A thin steel shell covers each end of a mobile robot and needs a firm upper edge that also holds the deck's border down. Positions for one end are from the robot's centre: x towards that end, y sideways.

- The shell's inner faces are at x = 341 and y = ±238.5, with corners of R48.5. It begins at x = 94.
- The deck, 4 mm thick, lies on top. Its flush M4 × 8 screws are at (200, ±219) and (317, ±107).
- The deck's load rails fill y = ±156 to ±196 up to x = 300, at the same height. The shell slides past them along x.
- At the robot's rear end, an upright plate below ends 7 mm under the deck.
- The rails take the 490 N payload; this edge only holds deck and shell in line.
- Number needed: 400 a year.

The shell's edge is too thin for a thread and would wave between its corners. A flat U of 4 mm mild steel, laser cut and welded inside the edge, cures both, and is powder coated with the shell.

- The outer line follows the shell's inner face, so the U also holds the shell to shape for welding.
- It is 34.5 mm wide. The inner edge runs at y = ±204 and x = 306.5, which leaves 8 mm beside the rails and 6.5 mm beyond their ends. The shell can slide on with the rim already in it.
- At 4 mm thick it takes the whole thread of an M4 × 8 screw below the deck, nearly six turns. It also stays 3 mm above the upright plate.
- The four M4 holes are tapped after welding, when the shell has settled.

The model, in build123d:

```python
"""Top rim."""

from build123d import *

SIDES = (1, -1)  # left then right, or front then rear
NOSE_X, FLANK_Y, CORNER_R, SKIN = 342.5, 240, 50, 1.5
INNER_Y = FLANK_Y - SKIN
SEAM_X = 94
RIM_W, RIM_T = 36, 4
RIM_SCREWS = [(x, s * y) for x, y in ((200, 219), (317, 107)) for s in SIDES]


def u_line(start, x, y):
    """Along the right flank from x = start, across the nose at x, and back along the left flank."""
    return [(start, -y), (x, -y), (x, y), (start, y)]


def nose_plan(start, x, y, r, plane=Plane.XY):
    """What such a line encloses, with round corners at the nose."""
    with BuildSketch(plane) as plan:
        Polygon(*u_line(start, x, y), align=None)
        fillet(plan.vertices().group_by(Axis.X)[-1], r)
    return plan.sketch


with BuildPart() as rim:
    extrude(nose_plan(SEAM_X, NOSE_X - SKIN, INNER_Y, CORNER_R - SKIN), amount=RIM_T)
    extrude(nose_plan(0, NOSE_X - RIM_W, FLANK_Y - RIM_W, CORNER_R - RIM_W), amount=RIM_T, mode=Mode.SUBTRACT)
    with Locations(*RIM_SCREWS):
        Hole(4 / 2)

result = rim.part
```
